- Joins a bought tyre to a bought hub reducer in the drive wheel of a 3 t carrier.
- Datum: wheel axis, and the middle of the tyre; + is toward the motor, mm.
- Tyre: 250 × 80, pressed on, with a steel band of 200 bore and 5 thick.
- Hub: pilot 150 in diameter from -46 to +12; flange 188 in diameter from +12 to +28, with eight M8 threads on a 170 circle, open toward the tyre's outer side.
- A fixed leg stands at +45. Nothing may touch it.
- Loads: 20 kN radial, half of that sideways when the tyre scrubs, 400 N m of torque.
- The wheel must come off with the motor left in place.
- 80 a year. Indoors, on concrete.

The rim is a thick ring, turned from S355 hollow bar. Tyre seat and hub pilot are cut in one chucking, so the tyre runs true to the hub. The seat is 200.2 for a 200 bore; the press fit holds the tyre.

The hub's flange lies inside the tyre's width, so the rim is bored to 190 from +12 to the inner face and slips over it. That leaves a 5 mm lip, which the tyre's steel band backs up. It deserves a look in the load test. The faces lie at ±40, the inner one 5 clear of the leg.

Eight M8 × 55 screws go in from the outer side, so the wheel comes off outward. Their heads sit in counterbores 9 deep. At about 16 kN each and a friction of 0.15, they hold 8 × 16 × 0.15 × 85 = 1630 N m, four times the torque.

The model, in CadQuery:

```python
"""Wheel rim."""

import cadquery as cq

TYRE_W = 80
RIM_D = 200
HUB_D = 150
HUB_FLANGE_D = 188
HUB_FACE = 12
RIM_PCD = 170
RIM_SINK = 9
CLEAR = {3: 3.4, 4: 4.5, 5: 5.5, 6: 6.6, 8: 9, 10: 11, 12: 13.5, 16: 17.5, 20: 22, 24: 26}
SINK_D = 14

TYRE_SEAT = RIM_D + 0.2  # press-on band, 200 bore

rim = (
    cq.Workplane("XY", origin=(0, 0, -TYRE_W / 2))
    .circle(TYRE_SEAT / 2)
    .circle(HUB_D / 2)
    .extrude(TYRE_W)
    .faces(">Z")
    .workplane(origin=(0, 0, TYRE_W / 2))
    .circle((HUB_FLANGE_D + 2) / 2)
    .cutBlind(HUB_FACE - TYRE_W / 2)
)

rim = rim.faces("<Z").edges().chamfer(1)
rim = rim.faces(">Z").edges(cq.selectors.RadiusNthSelector(-1)).chamfer(1)
rim = rim.faces(">Z").edges(cq.selectors.RadiusNthSelector(0)).chamfer(0.5)
rim = rim.edges("%CIRCLE").edges(cq.selectors.RadiusNthSelector(0)).edges(">Z").chamfer(1)

result = (
    rim.faces("<Z")
    .workplane(origin=(0, 0, -TYRE_W / 2))
    .polarArray(RIM_PCD / 2, 0, 360, 8)
    .cboreHole(CLEAR[8], SINK_D, RIM_SINK)
)
```
